A network controller chip on our board gives off 4.4 W and must stay under 100 °C in 40 °C air, which moves at about 1.5 m/s along y. The board itself sheds heat at roughly 16 K/W; your part has to carry the rest.

Datum is the chip's centre on the board's top face. The chip is 13 x 13 mm, and a soft pad on it puts your underside at 1.2 mm. Two push pins, 2.8 mm in shaft, stand at (10.5, -16.8) and (-10.5, 16.8). Round each sits a spring, 4.5 mm outside, 10.5 mm free, 1.23 N/mm, between your part and the pin's head at 8.9 mm. Each should press with 4 to 10 N.

Stay within x ±15 and y ±22, and below 19 mm. Volume is 10,000 a year.

The board alone would let the chip rise 4.4 x 16 = 70 °C, to 110 °C. A modest finned sink in parallel is enough. At an estimated 17 K/W it brings the rise to about 36 °C before pad and warmed air, to be measured.

Aluminium 6063 extrudes well, and one section sawn to 39.8 mm, lugs included, suits the straight air path. Seven fins run along y, 27.5 mm long and 4 mm tall, tapering from 1.2 to 0.85 mm with round roots for the extrusion die. The gaps of over 3 mm keep the air moving. Black anodising finishes it.

The base is 1.3 mm thick. That leaves each spring 6.4 mm long, so it presses with 5 N. At both ends the fins are milled off to leave one lug in the base's plane, with a 3 mm hole for the pin. The lugs have 1.6 mm root radii from the cutter and lie flush with the sides. The fins stop 0.8 mm short of the springs.

The part in CadQuery (millimetres):

```python
"""Heat sink. Its underside lies at z = 0, which is 1.2 mm above the board's top face."""

import cadquery as cq

SINK_W, SINK_L, SINK_H, SINK_BASE = 27.2, 27.5, 5.3, 1.3
FINS, FIN_TIP, FIN_ROOT, FIN_R = 7, 0.85, 1.2, 0.4
FIN_PITCH = (SINK_W - FIN_TIP) / (FINS - 1)
PIN_X, PIN_Y, PIN_HOLE = 10.5, 16.8, 3
LUGS = [(PIN_X, -PIN_Y), (-PIN_X, PIN_Y)]
LUG_R = SINK_W / 2 - PIN_X
LUG_ROOT_R = 1.6  # the cutter's corner


def sink_section():
    """The extruded profile; the outer fins stand flush with its sides."""
    fins = []
    for i in range(FINS):
        x = (SINK_W - FIN_TIP) / 2 - i * FIN_PITCH
        fins += [
            (x + FIN_ROOT / 2, SINK_BASE),
            (x + FIN_TIP / 2, SINK_H),
            (x - FIN_TIP / 2, SINK_H),
            (x - FIN_ROOT / 2, SINK_BASE),
        ]
    # the outermost root points give way to the straight sides
    points = [(-SINK_W / 2, 0), (SINK_W / 2, 0), *fins[1:-1], (-SINK_W / 2, 0)]
    return cq.Sketch().polygon(points).vertices("not <Y").fillet(FIN_R).reset()


base = (
    cq.Workplane("XY")
    .moveTo(-SINK_W / 2, -SINK_L / 2)
    .lineTo(PIN_X - LUG_R, -SINK_L / 2)
    .lineTo(PIN_X - LUG_R, -PIN_Y)
    .threePointArc((PIN_X, -PIN_Y - LUG_R), (SINK_W / 2, -PIN_Y))
    .lineTo(SINK_W / 2, SINK_L / 2)
    .lineTo(LUG_R - PIN_X, SINK_L / 2)
    .lineTo(LUG_R - PIN_X, PIN_Y)
    .threePointArc((-PIN_X, PIN_Y + LUG_R), (-SINK_W / 2, PIN_Y))
    .close()
    .pushPoints(LUGS)
    .circle(PIN_HOLE / 2)
    .extrude(SINK_BASE)
    .edges("|Z")
    .filter(lambda e: abs(e.Center().x) < PIN_X and abs(e.Center().y) < PIN_Y - 1)
    .fillet(LUG_ROOT_R)
)

fins = cq.Workplane("XZ").placeSketch(sink_section()).extrude(SINK_L / 2, both=True)

result = base.union(fins)
```
